Inside the wafer robot's hollow turret a slim shaft takes the reach motor's torque up to the arm. Heights count from the upper arm's underside.

- Coupling: clamps an 8 mm shaft and ends at −146.5 mm. The motor's own shaft reaches up to −160.5 mm inside it.
- Bearings: two of 10 × 19 × 5 mm, at −145.5 to −140.5 mm and at 14 to 19 mm.
- Turret: bore of 16 mm between the bearings.
- Arm hub: bore 8 mm, from 19 to 30 mm, resting on the upper bearing's inner ring. Its neck, 12.46 mm across, sits in the arm lid's 12.5 mm bore from 20 to 26 mm.

The arm swings through 80°. Torque peaks at 3 N m in both directions, and the hub must never slip. It also carries the arm, 10 N at up to 130 mm from the axis. Clean, dry air. One per machine, 24 a year.

Two bearings 160 mm apart need a straight, exact 10 mm seat. Ground, hardened shafting comes that way, so only the ends are turned. The finished shaft is oiled against rust.

It is 189.5 mm long. The lower end is 8 mm across for 13 mm, to enter the coupling, and stops 1 mm short of the motor's shaft. The 10 mm part runs from −146.5 to 19 mm through both bearings, with 3 mm of room all round in the turret.

The upper end is 8.03 mm for a press fit in the hub, with a lead-in at the tip. A press fit alone could creep under reversing torque, so a 3 mm cross hole at 23 mm takes a pin through hub and shaft. At that height the lid surrounds the neck, and the pin can't work its way out.

At the cross hole the moduli are 68.5 mm³ in torsion and 18.3 mm³ in bending. That gives 3000 / 68.5 = 44 MPa and 10 × 130 / 18.3 = 71 MPa, low for this steel.

The part in CadQuery (millimetres):

```python
"""Reach shaft."""

import cadquery as cq

PRESS = 0.03
LINK_H = 20
ARM_LID_T = 6
UPPER_ARM_Z = 192.5
CUP_Z = 17


def make_reach_shaft():
    foot, shoulder, top, r = CUP_Z + 16 - UPPER_ARM_Z, LINK_H - 1, LINK_H + ARM_LID_T + 4, 4 + PRESS / 2
    shaft = (
        cq.Workplane("XZ")
        .polyline([(0, foot), (4, foot), (4, foot + 13), (5, foot + 13), (5, shoulder), (r, shoulder), (r, top - 0.8), (3.7, top), (0, top)])
        .close()
        .revolve(360, (0, 0, 0), (0, 1, 0))
    )
    reach_pin = cq.Workplane("YZ", origin=(-6, 0, LINK_H + ARM_LID_T / 2)).circle(3 / 2).extrude(12)
    return shaft.cut(reach_pin)


result = make_reach_shaft()
```
